Two code-reading cameras sit back to back on a pallet robot's vertical centre line, one looking at the floor and one up at the load. This part holds both. From that line, four chassis posts with M5 threads stand at (±54, ±19), all at one height. Each camera weighs 190 g, has a 46 mm square back and two ears for M4 screws: the upper one at (-29, -16) and (29, 16), the lower one at (-29, 16) and (29, -16). A motor's encoder lead passes underneath near (40, 0) and has to be tied there. Beams of the lift come down beside it at x = ±68. The robot is built 1,500 times a year.

The cameras must share one axis and stay square to the floor, so both go on the two faces of one flat plate. It is laser cut from mild steel, then drilled and tapped.

The ears lie on opposite diagonals, so the four M4 threads at (±29, ±16) never have screws meeting from both sides. The plate is 4.76 mm thick, which gives each screw nearly seven turns without a nut.

The outline is 125 x 55 mm with 6 mm corners. Its ends stay 5.5 mm from the lift's beams. Four 5.5 mm holes fit the posts and leave some play for centring. Two slots, 12 mm apart about (40, 0), take a cable tie for the encoder lead.

CAD program (CadQuery, mm):

```python
"""Reader bridge."""

import cadquery as cq

JACK = (98, 165)
HOUSING_HOLES = (88, 28)
THICK = 4.76

CLEAR = {3: 3.4, 4: 4.5, 5: 5.5, 6: 6.6, 8: 9, 10: 11}
WEB_X = JACK[0] - HOUSING_HOLES[0] / 2
READER_FEET = (2 * WEB_X, 38)


def tie_slots(points):
    """Pairs of slots for cable ties."""
    return (
        cq.Workplane("XY")
        .pushPoints([(x + side * 6, y) for x, y in points for side in (-1, 1)])
        .rect(5, 6)
        .extrude(THICK)
        .edges("|Z")
        .fillet(1)
    )


READER_THREADS, BRIDGE_TIE = (58, 32), (40, 0)

result = (
    cq.Workplane("XY")
    .box(2 * WEB_X + 17, 55, THICK, centered=(True, True, False))
    .edges("|Z")
    .fillet(6)
    .faces(">Z")
    .workplane(origin=(0, 0, THICK))
    .rarray(*READER_FEET, 2, 2)
    .hole(CLEAR[5])
    .faces(">Z")
    .workplane(origin=(0, 0, THICK))
    .rarray(*READER_THREADS, 2, 2)
    .hole(4)
    .cut(tie_slots([BRIDGE_TIE]))
)
```
